The roof of a driverless truck's cabinet, 60 a year. It covers the battery and carries an electronics tower of about 80 kg. Positions are from the centreline (x), the cabinet's rear face (y) and the floor (z).

- Two cross walls, at y = 365 and 932, carry it, and so do the cabinet's side walls, which are welded under its outer edges at x = ±500. The roof's upper face is at z = 1,445 out to x = ±340 and falls to 1,380 at x = ±500.
- It ends at y = 935. At the rear it meets a 45° console: at y = 232 in the middle, at y = 167 at the sides.
- Tower: four M8 screws from below at x = ±315, y = 500 and 850.
- Cable entries: 40 mm at (−20, 640), 16 mm at (±120, 870).
- A 22 mm stop button on each slope, 86 mm down from its upper edge, at y = 885.
- A hand must reach the battery plug through the right slope, under a lid of 124 × 310 mm centred 84 mm down, at y = 605.

One sheet covers the flat and both slopes, so there is no seam above the battery. It is 3 mm DC01, laser-cut and bent twice by 22°.

The bends also do the stiffening. The tower's screws lie at x = ±315, only 25 mm inside the bend lines, so its weight comes down beside a fold and not in the middle of a 680 mm panel.

The rear edge is cut slantwise on the slopes, from y = 232 to y = 167, so that it follows the 45° console and can be welded along its whole length.

All openings are cut in the flat blank: 9 mm for the M8 screws, 22.5 mm for the stop buttons, and the cable entries. The hand opening is 98 × 284 mm with 6 mm corners. The lid overlaps it by 13 mm all round.

The part in FreeCAD (millimetres):

```python
"""Cabinet top."""

import math
import FreeCAD as App
import Part
from FreeCAD import Vector

SIDES = (1, -1)  # right, left
HALF = 500  # half the cabinet's width
PLATE = 20
BAY_Y = (490, 915)  # counterweight bay, between the bulkheads
FRONT_Y = BAY_Y[1] + PLATE
SHEET = 3
EDGE_Z, TOP_Z, SHOULDER_X, SHOULDER_Z = 1215, 1445, 340, 1380
SHOULDER_SLOPE = math.atan2(TOP_Z - SHOULDER_Z, HALF - SHOULDER_X)
BUTTON_HOLE = 22.5
SHOULDER_STOP = (86, 885)
TOP_LID, LID_AT = (124, 310, 100, [(89, -118, -90)]), (22, 605)
DOOR_LAP = 13
GROMMET_HOLE = 40
LEAD_HOLE = 16
PARTITION_HOLES = (-280, -90, -20, 35, 85, 135, 185, 235)
TOP_HOLES = [(PARTITION_HOLES[2], 640), (120, 870), (-120, 870)]  # the harness, then the leads of two stop buttons
TOWER_FEET = [(s * 315, y) for s in SIDES for y in (500, 850)]


def patch(centre, size, radius):
    """Cutter for a rounded opening through a sheet whose outer face is at z = 0."""
    corner = Vector(centre[0] - size[0] / 2, centre[1] - size[1] / 2, -SHEET - 1)
    box = Part.makeBox(size[0], size[1], SHEET + 2, corner)
    return box.makeFillet(radius, [e for e in box.Edges if e.BoundBox.ZLength > SHEET])


def discs(d, *spots):
    """Cutters for round holes through a sheet whose outer face is at z = 0."""
    return [Part.makeCylinder(d / 2, SHEET + 2, Vector(x, y, -SHEET - 1)) for x, y in spots]


def shoulder(side):
    """The cabinet top's sloping side: u runs down the slope on the right, up it on the left."""
    return App.Placement(Vector(side * SHOULDER_X, 0, TOP_Z),
                         App.Rotation(Vector(0, 1, 0), side * math.degrees(SHOULDER_SLOPE)))


def rear(z):
    """Where it meets the console's upper edge."""
    return z - EDGE_Z + SHEET / math.sqrt(2)


# Bent sheet, with an inner bend radius of SHEET
reach = 2 * SHEET
setback = reach * math.tan(SHOULDER_SLOPE / 2)
flat_x = SHOULDER_X - setback

flat = Part.makeBox(2 * flat_x, FRONT_Y - rear(TOP_Z), SHEET, Vector(-flat_x, rear(TOP_Z), TOP_Z - SHEET))

section = Part.Face(Part.makePolygon([
    Vector(flat_x, rear(TOP_Z), TOP_Z - SHEET),
    Vector(flat_x, FRONT_Y, TOP_Z - SHEET),
    Vector(flat_x, FRONT_Y, TOP_Z),
    Vector(flat_x, rear(TOP_Z), TOP_Z),
    Vector(flat_x, rear(TOP_Z), TOP_Z - SHEET),
]))
bend = section.revolve(Vector(flat_x, 0, TOP_Z - reach), Vector(0, 1, 0), math.degrees(SHOULDER_SLOPE))

slope_x = SHOULDER_X + setback * math.cos(SHOULDER_SLOPE)
slope_z = TOP_Z - setback * math.sin(SHOULDER_SLOPE)
inward = Vector(-SHEET * math.sin(SHOULDER_SLOPE), 0, -SHEET * math.cos(SHOULDER_SLOPE))
slope = Part.Face(Part.makePolygon([
    Vector(slope_x, rear(TOP_Z), slope_z),
    Vector(HALF, rear(SHOULDER_Z), SHOULDER_Z),
    Vector(HALF, FRONT_Y, SHOULDER_Z),
    Vector(slope_x, FRONT_Y, slope_z),
    Vector(slope_x, rear(TOP_Z), slope_z),
])).extrude(inward)

right = [bend, slope]
left = [s.mirror(Vector(0, 0, 0), Vector(1, 0, 0)) for s in right]
top = flat.multiFuse(right + left).removeSplitter()

holes = discs(GROMMET_HOLE, TOP_HOLES[0]) + discs(LEAD_HOLE, *TOP_HOLES[1:]) + discs(9, *TOWER_FEET)
cutters = [h.translated(Vector(0, 0, TOP_Z)) for h in holes]
for side in SIDES:
    holes = discs(BUTTON_HOLE, (side * SHOULDER_STOP[0], SHOULDER_STOP[1]))
    if side > 0:  # a hand reaches the battery plug through here
        holes.append(patch((LID_AT[0] + TOP_LID[0] / 2, LID_AT[1]),
                           (TOP_LID[0] - 2 * DOOR_LAP, TOP_LID[1] - 2 * DOOR_LAP), 6))
    cutters += [h.transformed(shoulder(side).toMatrix()) for h in holes]

result = top.cut(cutters)
Part.show(result)
```
